Under the thin deck of a 1.6 kg drone, a front and a rear leg on the same side must be held so that their spreading on landing does not twist the deck. The legs are 5 mm tubes leaning 26.5° from upright, one forward and one aft, and their axes meet the deck's underside at points 130.1 mm apart; the deck, 1.5 mm thick, has M2 clearance holes 8 mm to the left and right of each point. A 2 g landing puts 7.8 N upward on each foot, 106 mm out from where its leg meets the deck, and 20 are required a year.

Each foot bends its leg outward with 7.8 N × 106 mm = 0.83 N m, and the two legs bend in opposite senses. I join their sockets with a straight web, so the moments meet in the rail and not in the deck. The web is 4 mm wide and 11 mm deep. If it takes the whole moment, it sees 830/81 = 10 MPa, which PA12 carries.

The angled sockets would need a costly mould, so the rail is sintered in one piece. Each socket is 9 mm across and bored 5.3 mm, which leaves room for adhesive round the tube and 1.85 mm of wall. The bore is about 14 mm deep and closed at the top, so the leg's length sets itself, and a countersink at the mouth guides the tube in.

A flange 23 × 10 × 4.5 mm at each socket spreads the load on the deck and takes the two M2 screws.

The part in CadQuery (millimetres):

```python
"""Leg rail. Under the lower deck, which is z = 0. It joins a front and a rear leg, so that their spreading doesn't twist the deck."""

from math import cos, radians, sin, tan
import cadquery as cq

SIDES = (-1, 1)
AXIS_Z = 242
CUT_CLEAR = 2.4
FRAME_GAP, PLATE_T, DECK_T = 31, 2, 1.5
DECK_Z = FRAME_GAP / 2 + PLATE_T
SLEEVE_D = 19
SKID_Y = (-148, 195)
LEG_D = 5
LEG_X = 32
LEG_SPLAY = 26.5
LEG_L = 231
SOCKET_D, SOCKET_L, SOCKET_FLANGE, SOCKET_SCREW_X, GLUE_PLAY = 9, 18, (23, 10, 4.5), 8, 0.3
RAIL_W, RAIL_H = 4, 11
TEE_FLOOR = 3.5
SKID_Z = SLEEVE_D / 2
LEG_DROP = AXIS_Z - DECK_Z - DECK_T - SKID_Z
LEGS = [(s * LEG_X, y, way) for y, way in zip(SKID_Y, SIDES) for s in SIDES]  # x, y of the foot, and the way it leans
LEG_TOPS = [(x, y - way * LEG_DROP * tan(radians(LEG_SPLAY))) for x, y, way in LEGS]
LEG_START = LEG_DROP / cos(radians(LEG_SPLAY)) - TEE_FLOOR - LEG_L

ends = [(y, way) for (_, y), way in zip(LEG_TOPS[::2], SIDES)]
front, rear = (y for y, _ in ends)
lean = RAIL_H * tan(radians(LEG_SPLAY))
rail = (
    cq.Workplane("YZ")
    .polyline([(front - lean, -RAIL_H), (rear + lean, -RAIL_H), (rear, 0), (front, 0)])
    .close()
    .extrude(RAIL_W / 2, both=True)
)

for y, way in ends:
    # along the leg, towards its foot
    leg = cq.Plane(
        origin=(0, y, 0),
        xDir=(1, 0, 0),
        normal=(0, way * sin(radians(LEG_SPLAY)), -cos(radians(LEG_SPLAY))),
    )
    above = cq.Workplane("XY", origin=(0, y, -1)).box(20, 20, 10, centered=(True, True, False))
    socket = cq.Workplane(leg).circle(SOCKET_D / 2).extrude(SOCKET_L).cut(above)
    flange = (
        cq.Workplane("XY", origin=(0, y + way, 0))
        .slot2D(*SOCKET_FLANGE[:2])
        .extrude(-SOCKET_FLANGE[2])
    )
    rail = rail.union(socket).union(flange)

for y, way in ends:
    leg = cq.Plane(
        origin=(0, y, 0),
        xDir=(1, 0, 0),
        normal=(0, way * sin(radians(LEG_SPLAY)), -cos(radians(LEG_SPLAY))),
    )
    rail = (
        rail.copyWorkplane(cq.Workplane(leg).workplane(offset=SOCKET_L))
        .pushPoints([(0, 0)])
        .cskHole(LEG_D + GLUE_PLAY, LEG_D + 1, 90, depth=SOCKET_L - LEG_START)
    )

result = (
    rail.copyWorkplane(cq.Workplane("XY"))
    .pushPoints([(s * SOCKET_SCREW_X, y) for y, _ in ends for s in SIDES])
    .hole(CUT_CLEAR)
)
```
